On the foot of a stool's screw spindle, a bush must steady the spindle inside its tube against a side force of up to 1.9 kN, and stop it against the nut at full height. It sits on a 20 mm journal between the thread's end, taken as datum, and a circlip 50.5 mm below; the tube's bore is 29 ± 0.15 mm, and a lock outside can flatten it by 0.33 mm. At full height the datum lies level with the nut's underside, whose thread root is 24.15 mm across, and a pin of 4 mm diameter reaches in to 13.5 mm from the axis at 14 mm below it; the bush slides in grease, air must pass it, and 20,000 are needed a year.

Guidance is best far from the nut, so the sliding land takes the lowest 16 mm of a 50 mm bush, and a slimmer neck reaches up to the nut.

The land is 28.3 mm across. The smallest bore, 28.85 mm, flattened by 0.33, leaves it 0.22 mm. It needs most of that: a moulded land can come out 0.1 mm over size, and 20 °C of warmth swells it by 0.06 mm more than the steel, which still leaves 0.06 mm. A land of 28.5 mm could bind by 0.14 mm. The neck is 25.6 mm at its rim, which bears on the nut outside the thread's root all round, and it passes the pin by about 0.5 mm.

Acetal slides well on steel and is injection-moulded. The land is drafted both ways from its middle, where the mould parts. Ten flutes keep the wall even and let air and grease through. One rib is cut back to a flat 13.5 mm from the axis, so the gate's stub cannot scrape the tube. The 20.2 mm bore opens slightly toward the top for draft.

The model, in FreeCAD:

```python
"""Guide bush. Its land runs in the tube; its neck passes the pin, and stops the spindle while the land is still well below the nut."""

import math

import FreeCAD as App
import Part
from FreeCAD import Vector

DRAFT = 1
LEAN = 0.01
TUBE_D = 32
TUBE_WALL = 1.5
JOURNAL_D = 20
BUSH_PLAY = 0.7  # even over size and warm, the land clears the least bore, also where the lock outside flattens the tube
BUSH_D, BUSH_BORE, BUSH_L, BUSH_LAND = TUBE_D - 2 * TUBE_WALL - BUSH_PLAY, JOURNAL_D + 0.2, 50, 16
BUSH_RIM_D = 25.6  # the neck's top, which bears on the nut's face all round, outside the thread's root
FLUTES, FLUTE_R = 10, 3
GATE_FLAT = 13.5  # from the axis; one rib of the land is cut back, so that the gate's vestige clears the tube

step, seat = BUSH_LAND - BUSH_L, 0.75 * BUSH_LAND - BUSH_L
neck, land_end = BUSH_RIM_D / 2 - LEAN * (step + 3), (BUSH_D - LEAN * BUSH_LAND) / 2  # the land is drafted from its middle
profile = [
    (BUSH_BORE / 2 - LEAN * seat, 0), (BUSH_BORE / 2, seat), (BUSH_BORE / 2, -BUSH_L), (land_end, -BUSH_L),
    (BUSH_D / 2, BUSH_LAND / 2 - BUSH_L), (land_end, step), (neck, step + 3), (BUSH_RIM_D / 2, 0),
]
points = [Vector(x, 0, z) for x, z in profile]
bush = Part.Face(Part.makePolygon(points + points[:1])).revolve(Vector(0, 0, 0), Vector(0, 0, 1), 360)

middle, reach = BUSH_LAND / 2 - BUSH_L, 0.75 * BUSH_LAND
spread = reach * math.tan(math.radians(DRAFT))

# flutes keep the wall even, and pass air and grease
flute_x = neck + FLUTE_R + 0.3
halves = [
    Part.makeCone(FLUTE_R + spread, FLUTE_R, reach, Vector(flute_x, 0, middle - reach)),
    Part.makeCone(FLUTE_R, FLUTE_R + spread, reach, Vector(flute_x, 0, middle)),
]
flutes = [
    half.rotated(Vector(0, 0, 0), Vector(0, 0, 1), (180 + 360 * i) / FLUTES)
    for i in range(FLUTES)
    for half in halves
]

gate_profile = [
    (GATE_FLAT - spread, middle - reach), (GATE_FLAT + FLUTE_R, middle - reach),
    (GATE_FLAT + FLUTE_R, middle + reach), (GATE_FLAT - spread, middle + reach), (GATE_FLAT, middle),
]
points = [Vector(x, -BUSH_D / 2, z) for x, z in gate_profile]
gate = Part.Face(Part.makePolygon(points + points[:1])).extrude(Vector(0, BUSH_D, 0))

result = bush.cut(flutes).cut(gate).removeSplitter()
Part.show(result)
```
